On the side of a welding robot's turning head, the space above the waist motor lies open next to the shoulder motor's cable plugs, and a guard must screen it from knocks and swinging cables. It mounts on a vertical milled pad 45 mm wide, by two M6 threads 24 mm apart on a level line; from their midpoint the pad ends 12 mm up, the screen must cover from 35 to 90 mm up and from 20 mm left to 60 mm right, and it must turn the right-hand corner for 40 mm inward. The nearest plug begins 32 mm to the left; allow for a 50 N push inward at the top edge, spatter, and 1,500 robots a year.

The guard hangs on two screws at its foot, so it works as a cantilever. I make it from 3.04 mm DC01 steel, laser cut and bent once, then powder coated.

The foot is 44 mm wide to suit the pad. Above the pad the plate widens to 84 mm, and its top edge slopes up to 122 mm above the screws on the left. There it ends 22 mm from the midpoint, which leaves 10 mm to the plug. On the right a flange 60 mm high turns 44 mm inward, with a 4 mm inside radius; it closes the corner and stiffens the free edge.

A 50 N push at the top acts 110 mm above the pad's edge. The section there is 44 × 3.04² / 6 = 68 mm³, so the stress is 5,500 / 68 = 81 MPa, which this steel bears without a lasting bend.

CAD program (build123d, mm):

```python
"""Plug guard. Y points up and Z out of the pad, whose face is at Z 0; the midpoint of the two screws is at X -10, Y 332."""

from build123d import *

THICK = 3.04
BEND_RADIUS = 4
CLEAR = {3: 3.4, 4: 4.5, 5: 5.5, 6: 6.6, 8: 9, 10: 11, 12: 13.5, 16: 16.5}
CUT = Mode.SUBTRACT


def grid(us, vs):
    return [(u, v) for u in us for v in vs]


GUARD_SCREWS = grid((-22, 2), (332,))


def place(way, level=0, at=(0, 0)):
    """The plane at that level whose normal points the given way, such as "-Y"."""
    k = "XYZ".index(way[-1])
    normal = [(-1 if way[0] == "-" else 1) * (i == k) for i in range(3)]
    return Plane((*at[:k], level, *at[k:]), x_dir=(1, 0, 0) if k else (0, 1, 0), z_dir=normal)


def across(axis, level):
    return place("-Y" if axis[-1] == "Y" else axis[-1], level)


def outline(points, plane=Plane.XY):
    """A closed sketch through (u, v) or (u, v, corner radius)."""
    with BuildSketch(plane, mode=Mode.PRIVATE) as sketch:
        with BuildLine():
            Polyline([p[:2] for p in points], close=True)
        make_face()
        for u, v, radius in (p for p in points if len(p) > 2 and p[2]):
            fillet(sketch.vertices().sort_by_distance((u, v, 0))[0], radius)
    return sketch.sketch


def prism(axis, points, a, b, mode=Mode.ADD):
    return extrude(outline(points, across(axis, min(a, b))), abs(b - a), dir=place(axis[-1]).z_dir, mode=mode)


def rod(axis, d, a, b, at=((0, 0),), mode=Mode.ADD):
    with Locations(*[place(axis, (a + b) / 2, p) for p in at]):
        Cylinder(d / 2, abs(b - a), mode=mode)


INSIDE, OUTSIDE = BEND_RADIUS, BEND_RADIUS + THICK
GUARD_X, GUARD_RETURN, GUARD_SPAN = 52, 44, (364, 424)
GUARD = [(GUARD_X, GUARD_SPAN[1]), (GUARD_X - 12, GUARD_SPAN[1], 6), (-32, 454, 4), (-32, 322, 4), (12, 322, 4), (12, GUARD_SPAN[0], 4), (GUARD_X, GUARD_SPAN[0])]

with BuildPart() as guard:
    prism("Y", [(-40, 0), (GUARD_X - THICK, 0, INSIDE), (GUARD_X - THICK, -GUARD_RETURN), (GUARD_X, -GUARD_RETURN), (GUARD_X, THICK, OUTSIDE), (-40, THICK)], 300, 460)
    prism("Z", GUARD, -GUARD_RETURN, THICK, Mode.INTERSECT)
    rod("Z", CLEAR[6], 0, THICK, GUARD_SCREWS, CUT)

result = guard.part
```
